Where a robot's forearm is screwed to its wrist, four cables pass through the joint. Design the piece that closes the opening round them, to keep dust and oil mist from the wrist's motors.

The wrist has a round socket of 78.04, with a 64 mm hole in its floor. The forearm's spigot enters it and stops 2.4 mm above that floor. The spigot is 78 outside and 68 inside. The cables are 6, 5, 6 and 5 mm thick and lie at the corners of a 10 mm square round the centre, with the two thicker ones diagonally opposite. They come with their connectors fitted, far too large for a cable's hole. The cables don't move here. 400 a year.

The joint itself can hold the seal, so it needs no fastening: a disc of 3 mm NBR lies on the socket's floor, and the spigot squeezes its rim to 2.4, a fifth. At 77.5 it drops into the socket with a little room to spread.

Each cable has a hole of its own size, with 4.5 mm of rubber between neighbours. Since the connectors can't pass, a slit runs from each hole to the rim, and the disc is opened and laid round the finished cables. The slits run outward at four different angles, so the disc stays in one piece.

They are also its limit. A slot only 0.5 mm wide would leave a gap some 22 mm long inside the squeezed rim: 44 mm² for the four, which lets dust and mist through. So each slit is a plain knife cut of no width, whose edges touch. The program draws it 0.01 mm wide, only so that the solid shows it; the blade takes no rubber out. The disc stops dust and mist, not standing water. One stroke of a steel-rule die cuts it all, each slit with a single blade.

The model, in OpenSCAD:

```openscad
// Wrist seal.

$fn = 96;

slit = 0.01;  // a knife cut, through which a cable is laid into a rubber disc; its edges touch, and it has a width here only to show in the solid
wrist_seal = [77.5, 3];  // rubber, shuts the wrist off from the forearm; the spigot squeezes it by a fifth
wrist_leads = [[6, 5, 5], [5, -5, 5], [6, -5, -5], [5, 5, -5]];  // power and encoder of motors 5 and 6: diameter, then y and x on the disc

// Each hole is slit to the rim, so that the disc goes on a finished harness.
module slit_disc(d, thickness, holes) {
    linear_extrude(thickness)
        difference() {
            circle(d = d, $fn = 288);
            for (hole = holes)
                translate([hole[2], hole[1]]) {
                    circle(d = hole[0]);
                    rotate(atan2(hole[1], hole[2]))
                        translate([0, -slit / 2])
                            square([d / 2, slit]);
                }
        }
}

slit_disc(wrist_seal[0], wrist_seal[1], wrist_leads);
```
